Design the plate on which a sensor sits in a hand-turned cradle. The turning axis is z, and x, y, z start at its middle. The cradle's wall begins at x = 18, with M4 threads at (y, z) = (22, -32) and (-22, 32), a 6 mm dowel at the centre and a 4 mm one at z = -36. The sensor, 44 along z, 24 wide and 14 thick, must have its centre within 3 mm of the axis. It has to return to the same place each time, pushed sideways by a spring and held down by a bar on two M4 studs at y = ±30.

Plate and cradle slide in through a 102 mm bore, between cheeks 110 mm apart. Leads pass the corner at +y, +z. A 3 mm temperature probe, 18 long, belongs near the sensor; its 1.4 mm lead arrives along the axis from +z. Non-magnetic, one a year.

The sensor's seat is at x = 6, so a 14 mm sensor has its centre at -1, 1 mm off the axis. That makes the plate 12 mm thick. It is milled from 6061-T6, which is non-magnetic and carries heat to the probe.

It is 93 mm high, so its rear corners lie 49.9 mm from the axis and pass the 51 mm radius bore. At 100 mm wide it clears each cheek by 5 mm.

Three reamed holes take 3 mm pins: two along the sensor's side at z = ±16 and one at its end. With the spring pushing it sideways and the operator sliding it against the end pin, the sensor returns to the same place. Two M3 threads opposite the side pins hold the spring.

The M4 screw heads are sunk 5 mm. The dowel holes are reamed slightly over size, so the plate lifts off.

The probe's hole starts in a notch 16 mm wide and 8 deep, where its lead has room to turn. The corner by the leads is cut back 22 mm.

The model, in build123d:

```python
"""Adapter."""

from dataclasses import dataclass
from math import cos, radians, sin, tan
from build123d import *

DOWEL_GRIP = 0.02  # the hole that keeps a dowel is reamed so much under
PITCH = {2.5: 0.45, 3: 0.5, 4: 0.7, 5: 0.8, 6: 1, 8: 1.25, 10: 1.5}  # ISO coarse threads
CORE = {2.5: 2.05, 3: 2.5, 4: 3.3, 5: 4.2, 6: 5, 10: 8.5}  # tap drills
POINT = 118  # drill point
REAM_STOCK, REAM_ROOM = 0.2, 1  # a reamed hole is drilled so much smaller and deeper
WALL_BACK = 18
ADAPTER_FACE, ADAPTER_H, ADAPTER_W, ADAPTER_SINK = 6, 93, 100, 5
ADAPTER_BEVEL = 22  # cut off the corner at +y, +z, where the leads pass
ADAPTER_BOLTS, ADAPTER_DOWEL_Z = [(22, -32), (-22, 32)], -36
SENSOR_L = 44
SENSOR_W = 24
SENSOR_PIN = 3
SENSOR_PINS = [((SENSOR_W + SENSOR_PIN) / 2, z) for z in (-16, 16)] + [(0, -(SENSOR_L + SENSOR_PIN) / 2)]
SPRING_T = 0.5
SPRING_BRIDGE = 8
SPRING_BOLT_PITCH = 14
SPRING_RUNS = (28, 7, 4.5)
SPRING_BENDS = (80, 50)
BAR_L, BAR_W, BAR_T, BAR_PITCH = 74, 16, 5, 60  # the bar that holds the sensor down; its two studs stand BAR_PITCH apart
PROBE_NOTCH_W, PROBE_NOTCH, PROBE_NOTCH_R = 16, 8, 4.5  # room for the probe's lead to turn in from the axis
PROBE_AT, PROBE_D, PROBE_DEPTH = ((ADAPTER_FACE + WALL_BACK) / 2, 0, ADAPTER_W / 2 - PROBE_NOTCH), 3, 18
UP = (Align.CENTER, Align.CENTER, Align.MIN)


def polar(r, angle):
    return r * cos(radians(angle)), r * sin(radians(angle))


@dataclass
class Holes:
    """Like holes: their mouths, the way into the metal, and whether they are drilled, flat-bottomed, tapped or reamed."""
    mouths: list
    way: tuple
    d: float
    depth: float
    kind: str = "drilled"
    through: bool = False

    @property
    def drill_d(self):
        return CORE[self.d] if self.kind == "tapped" else self.d - REAM_STOCK * (self.kind == "reamed")

    @property
    def drill_depth(self):
        return self.depth + (3 * PITCH[self.d] if self.kind == "tapped" else REAM_ROOM * (self.kind == "reamed"))

    @property
    def point(self):
        return 0 if self.kind == "flat" else self.drill_d / 2 / tan(radians(POINT / 2))


def drill(*sets):
    """Cuts sets of holes in the piece that is being built."""
    for holes in sets:
        with Locations(*[Plane(mouth, z_dir=holes.way) for mouth in holes.mouths]):
            Cylinder(holes.d / 2, holes.depth, align=UP, mode=Mode.SUBTRACT)
            if holes.point and not holes.through:
                Cylinder(holes.drill_d / 2, holes.drill_depth, align=UP, mode=Mode.SUBTRACT)
                with Locations((0, 0, holes.drill_depth)):
                    Cone(holes.drill_d / 2, 0, holes.point, align=UP, mode=Mode.SUBTRACT)


PX = (1, 0, 0)
NZ = (0, 0, -1)


def bend_radius(t):
    """Inside, in spring bronze."""
    return 2 * t


SPRING_BOLTS = [(SPRING_BRIDGE / 2, side * SPRING_BOLT_PITCH / 2) for side in (-1, 1)]
SPRING_NOSE = SPRING_RUNS[0] + polar(SPRING_RUNS[1], SPRING_BENDS[0])[0] + (bend_radius(SPRING_T) + SPRING_T) * (1 - sin(radians(SPRING_BENDS[0] + SPRING_BENDS[1] / 2)) / cos(radians(SPRING_BENDS[1] / 2)))
SPRING_Y = -SENSOR_W / 2 - SPRING_NOSE
CLAMP_BAR = dict(start=-BAR_L / 2, length=BAR_L, width=BAR_W, t=BAR_T, holes=(-BAR_PITCH / 2, BAR_PITCH / 2), d=4.5)
ADAPTER_T = WALL_BACK - ADAPTER_FACE
ADAPTER_HOLES = Holes([(ADAPTER_FACE, y, z) for y, z in ADAPTER_BOLTS], PX, 4.5, ADAPTER_T, through=True)
ADAPTER_SINKS = Holes(ADAPTER_HOLES.mouths, PX, 7.5, ADAPTER_SINK, "flat")
ADAPTER_SLIP_HOLES = [Holes([(ADAPTER_FACE, 0, z)], PX, d, ADAPTER_T, "reamed", True) for z, d in ((0, 6.03), (ADAPTER_DOWEL_Z, 4.05))]
ADAPTER_TAPS = Holes([(ADAPTER_FACE, y, 0) for y in CLAMP_BAR["holes"]], PX, 4, ADAPTER_T, "tapped", True)
SENSOR_PIN_HOLES = Holes([(ADAPTER_FACE, y, z) for y, z in SENSOR_PINS], PX, SENSOR_PIN - DOWEL_GRIP, 6, "reamed")
SPRING_TAPS = Holes([(ADAPTER_FACE, SPRING_Y + along, z) for along, z in SPRING_BOLTS], PX, 3, 7, "tapped")
PROBE_HOLE = Holes([PROBE_AT], NZ, PROBE_D + 0.1, PROBE_DEPTH)


def adapter_outline():
    with BuildSketch(Plane.YZ.offset(ADAPTER_FACE)) as outline:
        Rectangle(ADAPTER_H, ADAPTER_W)
        chamfer(outline.vertices().sort_by_distance((ADAPTER_H, ADAPTER_W, 0))[0], ADAPTER_BEVEL)
        fillet(outline.vertices(), 1)
    return outline.sketch


with BuildPart() as adapter:
    extrude(adapter_outline(), amount=ADAPTER_T)
    with BuildSketch(Plane.YZ.offset(ADAPTER_FACE)):
        with Locations((0, ADAPTER_W / 2)):
            RectangleRounded(PROBE_NOTCH_W, 2 * PROBE_NOTCH, PROBE_NOTCH_R)
    extrude(amount=ADAPTER_T, mode=Mode.SUBTRACT)
    drill(ADAPTER_HOLES, ADAPTER_SINKS, *ADAPTER_SLIP_HOLES, ADAPTER_TAPS, SPRING_TAPS, SENSOR_PIN_HOLES, PROBE_HOLE)

result = adapter.part
```
